In the middle of a small quadcopter, something must keep four propellers away from the wiring and from one another, and carry the camera pod. Datum is the centre, at the foot of four standoffs. These are 3.5 mm across, 8 mm tall and tapped M2 from the top, and stand at 14.14 mm on the x and y axes. The propellers are 48.3 mm across, centred at x and y of ±25.46 mm, and turn between 0.3 mm below and 4.2 mm above the datum. A wall knock tips each motor about 0.13 mm toward the centre.

Plugs and wire loops fill the space between the standoffs. An outer guard begins 34.2 mm out on the axes. The loaded pod weighs about 8 g and sits on top, pulling 1 N sideways in a knock. We build 300 aircraft a year.

Only 2.6 mm separates neighbouring propeller discs, and that gap sets the shape. A wing 1.1 mm thick runs out between each pair, with 0.76 mm of air on both sides. The wings are 4.9 mm tall, so they reach above the blades, and they end at 30.3 mm, short of the guard.

Four concave walls, 0.9 mm thick, enclose the wiring. Along the arms they are set back to 1.05 mm from the blades, since that is the way the motors tip. Bosses with 3.7 mm bores slide over the standoffs and locate the piece. A 0.6 mm flange lies on the standoffs' tops and takes the pod, which makes the duct 8.6 mm tall.

It is PLA, printed upright on its flat underside, with a brim to hold the thin wings down. The wings are the weak point: about 8 N sideways at a tip gives 8 x 6.5/(4.9 x 1.14²/6) = 49 MPa near the narrowest point, close to the material's limit.

CAD program (build123d, mm):

```python
"""Duct. Closes the guard's lobes on their inner side and carries the pod. Its four bosses slide over the standoffs, which locate it."""

from math import sqrt
from build123d import *

MOTOR_R = 36  # centre to each motor: a 72 mm diagonal leaves room for the duct's wings
HALF_PITCH = MOTOR_R / sqrt(2)
ARMS = (45, 135, 225, 315)
STACK = 20  # standard 20 x 20 M2 pattern, turned 45 degrees
STACK_R = STACK / sqrt(2)
M2_CLEAR = 2.2
STANDOFF_D, STANDOFF_H, STANDOFF_PLAY = 3.5, 8, 0.2
DUCT_FLANGE = 0.6  # lies on the standoffs
DUCT_H, DUCT_WALL, WING_H, WING_AT, BOSS_R = STANDOFF_H + DUCT_FLANGE, 0.9, 4.9, 30.3, 3
WING_T, DUCT_EASE = 1.1, 1  # the walls are set back along the arms, the way that a knock tips the motors
DUCT_R = HALF_PITCH - WING_T / 2
UP = (Align.CENTER, Align.CENTER, Align.MIN)


def drop(x0, r0, x1, r1):
    """Corners of the tangent flanks between two circles on the x axis."""
    s = (r0 - r1) / (x1 - x0)
    c = sqrt(1 - s * s)
    return [(x0 + r0 * s, -r0 * c), (x1 + r1 * s, -r1 * c), (x1 + r1 * s, r1 * c), (x0 + r0 * s, r0 * c)]


def diamond(radius, reach, ease=0):
    """What four circles about the motors leave in the middle, as far as reach along x and y. With ease, smaller circles further in widen the hollows."""
    inner = (MOTOR_R - ease, radius - ease / sqrt(2))
    with BuildSketch(mode=Mode.PRIVATE) as hollow:
        for x, r in ((MOTOR_R, radius), inner):
            with Locations((x, 0)):
                Circle(r)
        if ease:
            Polygon(*drop(*inner, MOTOR_R, radius), align=None)
    with BuildSketch(mode=Mode.PRIVATE) as middle:
        Rectangle(2 * reach, 2 * reach)
        with PolarLocations(0, 4, ARMS[0]):
            add(hollow.sketch, mode=Mode.SUBTRACT)
    return middle.sketch


star, room = diamond(DUCT_R, WING_AT, DUCT_EASE), diamond(DUCT_R + DUCT_WALL, STACK_R, DUCT_EASE)
seat = (STANDOFF_D + STANDOFF_PLAY) / 2
with BuildPart() as duct:
    extrude(star, DUCT_H)
    with BuildSketch(Plane.XY.offset(WING_H)):
        Circle(2 * WING_AT)
        Circle(STACK_R + BOSS_R, mode=Mode.SUBTRACT)
    extrude(amount=DUCT_H, mode=Mode.SUBTRACT)
    with BuildSketch():
        add(room)
        with PolarLocations(STACK_R, 4):
            Circle(BOSS_R + 0.1, mode=Mode.SUBTRACT)
    extrude(amount=DUCT_H, mode=Mode.SUBTRACT)
    with PolarLocations(STACK_R, 4):
        Hole(M2_CLEAR / 2)
        Cylinder(seat, STANDOFF_H, align=UP, mode=Mode.SUBTRACT)
        Cone(seat + 0.3, seat, 0.5, align=UP, mode=Mode.SUBTRACT)

result = duct.part
```
